Cover a drone's main power bars and control board against water. They carry 51.8 V and up to 640 A at peak. All sizes are in mm from the deck's top, (x, y) from its centre.

Two bars, 15 × 170, lie along y at x = ±18. A 76 × 130 board is centred at (77, 0). Plug sockets on the bars must stand out to height 56. Their collars, at 46, press a 3 mm foam seal to 2 against your roof. Bodies: 17 across at (18, 11) and (−18, −11); 14 across at x = ±18, y = ±33 and ±55.

Ten 12 mm panel sockets: (99, 52), (55, 52), (102, 34), (52, 34), (51, 16), (50, −31), (50, −49), (106, −44), (93, −57), (75, −57).

The deck has M4 threads at (−44, ±56) and (100, ±82), and a 3 mm foam gasket to be pressed to 2. Another unit begins at x = −54. 1,500 a year.

The sockets fix the height: collars at 46 mm and foam squeezed to 2 mm put the roof's underside at 48, so with a 2 mm wall the box is 50 mm high. Its plan is a T that follows bars and board and takes little more deck than they do.

I mould it in PC-ABS of V0 grade, which insulates and puts itself out if a contact arcs. The walls lean 1.2° and the inside is one open core, so the mould needs no slides. Every opening runs along the pull: 15.4 and 18.4 mm for the power sockets, which leaves them free play, and 12.2 mm for the panel sockets.

A 5 mm flange round the rim presses the deck gasket. Beside it, four screw ears have feet that stand 2 mm lower and land on the deck. The foam is therefore always squeezed from 3 to 2 mm, however hard the screws are driven.

CAD program (build123d, mm):

```python
"""Power box. Shuts the bus bars and the board in; z = 0 is the deck. Its feet set the squeeze of the gasket."""

import math
from build123d import *

BUS_X = 18
BUS_FEED_Y, BUS_STUDS_Y = 11, (-55, -33, -11, 33, 55)
POWER_BOX = [(-34, -91), (34, -91), (34, -72), (121, -72), (121, 72), (34, 72), (34, 91), (-34, 91)]
BOX_HEIGHT = 50
BOX_WALL = 2
BOX_CORNER = 7
BOX_FLANGE = 5
FOAM_SQUEEZED = 2
BOX_SCREWS = [(x, s * y) for x, y in ((-44, 56), (100, 82)) for s in (-1, 1)]
ARM_TERMINAL_D = 14
MAIN_TERMINAL_D = 17
PANEL_SOCKET_D = 12
PANEL_SOCKETS = {"left pump": (22, 52), "right pump": (-22, 52), "left atomizer": (25, 34), "right atomizer": (-25, 34), "flight controller": (-26, 16),
                 "flowmeter": (-27, -31), "weighing box": (-27, -49), "level probe": (29, -44), "left headlamp": (16, -57), "right headlamp": (-2, -57)}
BOARD_X = 77
CUT = Mode.SUBTRACT
BOTH = (-1, 1)


def tan(degrees):
    return math.tan(math.radians(degrees))


def boss(at, along, d, length, draft=0, mode=Mode.ADD):
    """A round boss on the part being built; draft narrows it away from its foot."""
    plane = Plane(origin=at, z_dir=along)
    add(Solid.make_cone(d / 2, d / 2 - length * tan(draft), length, plane) if draft else Solid.make_cylinder(d / 2, length, plane), mode=mode)


def hole(at, along, d, depth, draft=0):
    boss(at, along, d, depth, draft, CUT)


def rounded(corners, r, plane=Plane.XY):
    """A sketch of a polygon with rounded corners."""
    if sum(a[0] * b[1] - a[1] * b[0] for a, b in zip(corners, [*corners[1:], corners[0]])) < 0:
        corners = corners[::-1]
    with BuildSketch(plane) as outline:
        Polygon(*corners, align=None)
        if r:
            fillet(outline.vertices(), r)
    return outline.sketch


def drilled(plane, holes, depth):
    """A pattern of holes (x, y, diameter) from a plane."""
    with BuildSketch(plane) as pattern:
        for x, y, d in holes:
            with Locations((x, y)):
                Circle(d / 2)
    extrude(pattern.sketch, amount=depth, mode=CUT)


ARM_STUDS_Y = [y for y in BUS_STUDS_Y if y != -BUS_FEED_Y]
TERMINALS = [(pole * BUS_X, pole * y, d) for pole in BOTH for y, d in [(BUS_FEED_Y, MAIN_TERMINAL_D), *((y, ARM_TERMINAL_D) for y in ARM_STUDS_Y)]]


def box_plan(grown, z):
    with BuildSketch(Plane.XY.offset(z)) as plan:
        add(rounded(POWER_BOX, BOX_CORNER))
        if grown:
            offset(amount=grown)
    return plan.sketch


rim = FOAM_SQUEEZED
with BuildPart() as box:
    extrude(box_plan(0, rim), amount=BOX_HEIGHT - rim, taper=1.2)
    fillet(box.edges().group_by(Axis.Z)[-1], BOX_WALL + 0.5)
    extrude(box_plan(BOX_FLANGE, rim), amount=BOX_WALL)
    for x, y in BOX_SCREWS:
        boss((x, y, rim), (0, 0, 1), 16, BOX_WALL)
        boss((x, y, 0), (0, 0, 1), 8.5, rim)
        hole((x, y, 0), (0, 0, 1), 5, rim + BOX_WALL, -1)
    extrude(box_plan(-BOX_WALL, rim), amount=BOX_HEIGHT - rim - BOX_WALL, taper=1.2, mode=CUT)
    drilled(Plane.XY.offset(BOX_HEIGHT), [*((x, y, d + 1.4) for x, y, d in TERMINALS), *((BOARD_X + x, y, PANEL_SOCKET_D + 0.2) for x, y in PANEL_SOCKETS.values())], -BOX_WALL)

result = box.part
```
